The spray tank of our drone needs a lid that a gloved hand can open and that can't get lost. Heights are from the top of the gasket, distances from the filler's axis.

The gasket is soft foam, 81 mm inside and 3 mm thick, and the collar above it leaves 89 mm clear. The collar is 100 mm across and ends at +2. On one side it has two lugs for a 3 mm hinge pin, 56 mm out at +11, with 18 mm between them. Opposite is a lip, 12 mm wide, that reaches 56.6 mm out; its underside is at −19.

Pumps draw 16 L/min, so air must get in, but no liquid out: an umbrella valve of 22 mm does that, with a 3.2 mm stem for a 2.5 mm seat. Farm chemicals splash on everything. 2,000 a year.

Polypropylene stands the chemicals and bends again and again, so one injection moulding can be lid, hinge and catch.

The lid is a shallow cap, 102 mm across, with a 2.5 mm roof that suits the valve. Under the roof a narrow ring, about 85 mm in diameter, presses the gasket by 1 mm; a narrow ring needs less force than a flat face. The cap's rim stops 0.5 mm above the collar, so the gasket takes the closing force and not the rim.

Opposite the hinge a springy loop, 2.8 mm thick, hangs down past the lip, and its window snaps under it. Pulling the loop outward frees the lid. Ribs at the sides give a glove some grip.

Air comes in through six 3 mm holes round the valve's stem: 16 L/min through 42 mm² is 6 m/s, which costs under 1 mbar. The valve's disc covers them all when it shuts.

The model, in build123d:

```python
"""Filler lid. z runs up the filler's axis from the underside of the collar's lip, 19 mm below the top of the gasket."""

from build123d import *

SIDES = (1, -1)
WALL = 2.5
SHUT_OFF = 3  # the least lean of faces on which a mould's halves shut
NECK_H = 16
LID_R, LID_LOW, LID_TOP, LID_PIN, LID_PIN_D, GASKET_T, CATCH_X = 51, 21.5, 34, (-56, 30), 3, 3, 54
GASKET_SQUEEZE, VENT_STEM, VENT_HOLES, VENT_HOLE_D, VENT_CIRCLE = 1, 3.2, 6, 3, 7
Y = Vector(0, 1, 0)
CUT = Mode.SUBTRACT


def outline(points, r=0, plane=Plane.XY):
    with BuildSketch(plane) as sketch:
        area = sum(a[0] * b[1] - a[1] * b[0] for a, b in zip(points, [*points[1:], points[0]]))
        Polygon(*(points if area > 0 else points[::-1]), align=None)
        if r:
            fillet(sketch.vertices(), r)
    return sketch.sketch


def pad(plane, x0, x1, y0, y1, height, r=0, draft=0, mode=Mode.ADD):
    """A rectangular pad or pocket on a plane, with round corners, narrowing by its draft."""
    extrude(outline([(x0, y0), (x1, y0), (x1, y1), (x0, y1)], r, plane), height, taper=draft, mode=mode)


def level(z):
    return Plane.XY.offset(z)


def turned(points, mode=Mode.ADD, at=Plane.XY):
    """A profile of (radius, z) revolved about the plane's z."""
    revolve(outline(points, plane=Plane(at.origin, at.x_dir, -at.y_dir)), Axis(at.origin, at.z_dir), mode=mode)


def hole(at, along, d, depth, **more):
    return dict(at=Vector(at), along=Vector(along).normalized(), d=d, depth=depth, **more)


def drill(holes):
    """Drilled holes with their points; threads are plain at the major diameter."""
    for h in holes:
        r, point, start = h.get("ream", h["d"]) / 2, 0.3 * h["d"], -1
        major = [(h["tap"] / 2, start), (h["tap"] / 2, h["tap_depth"]), (r, h["tap_depth"])] if "tap" in h else [(r, start)]
        turned([(0, start), *major, (r, h["depth"] - point), (0, h["depth"])], CUT, Plane(h["at"], z_dir=h["along"]))


LID_HOLES = [hole((LID_PIN[0], -9, LID_PIN[1]), Y, LID_PIN_D + 0.2, 20)]
CATCH_LOW = -4
CATCH_T = 2.8
CATCH_HALF = 17


def catch_window():
    with BuildPart() as window:
        pad(Plane.XY, CATCH_X + 0.2, CATCH_X + 8, -6.7, 6.7, LID_TOP + 1, draft=-SHUT_OFF)
    return window.part


moulded = False

with BuildPart() as lid:
    under, press = LID_TOP - WALL, NECK_H + GASKET_T - GASKET_SQUEEZE
    turned([(0, LID_TOP), (LID_R - 2, LID_TOP), (LID_R - 0.3, LID_TOP - 2), (LID_R, LID_LOW), (LID_R - 2.2, LID_LOW), (LID_R - 2.5, under),
            (43.3, under), (43, press), (41.3, press), (41, under), (0, under)])
    for side in SIDES:
        pad(level(LID_LOW), LID_PIN[0] - 4, 1.5 - LID_R, side * 5, side * 8.7, LID_TOP - LID_LOW, 1, 1)
        pad(level(LID_LOW), -5, 5, side * (LID_R - 2), side * (LID_R + 2.2), LID_TOP - LID_LOW, 1, 1)  # finger grips
    pad(level(under), LID_R - 6, CATCH_X + CATCH_T, -CATCH_HALF, CATCH_HALF, WALL)
    pad(level(under), CATCH_X, CATCH_X + CATCH_T, -CATCH_HALF, CATCH_HALF, CATCH_LOW - under, draft=0.6)  # a springy loop hooks under the collar's lip
    add(catch_window(), mode=CUT)
    with BuildSketch(level(under)):  # 16 litres of air a minute come in past the umbrella valve
        Circle(VENT_STEM / 2)
        with PolarLocations(VENT_CIRCLE, VENT_HOLES):
            Circle(VENT_HOLE_D / 2)
    extrude(amount=WALL, mode=CUT)
    if not moulded:
        drill(LID_HOLES)

result = lid.part
```
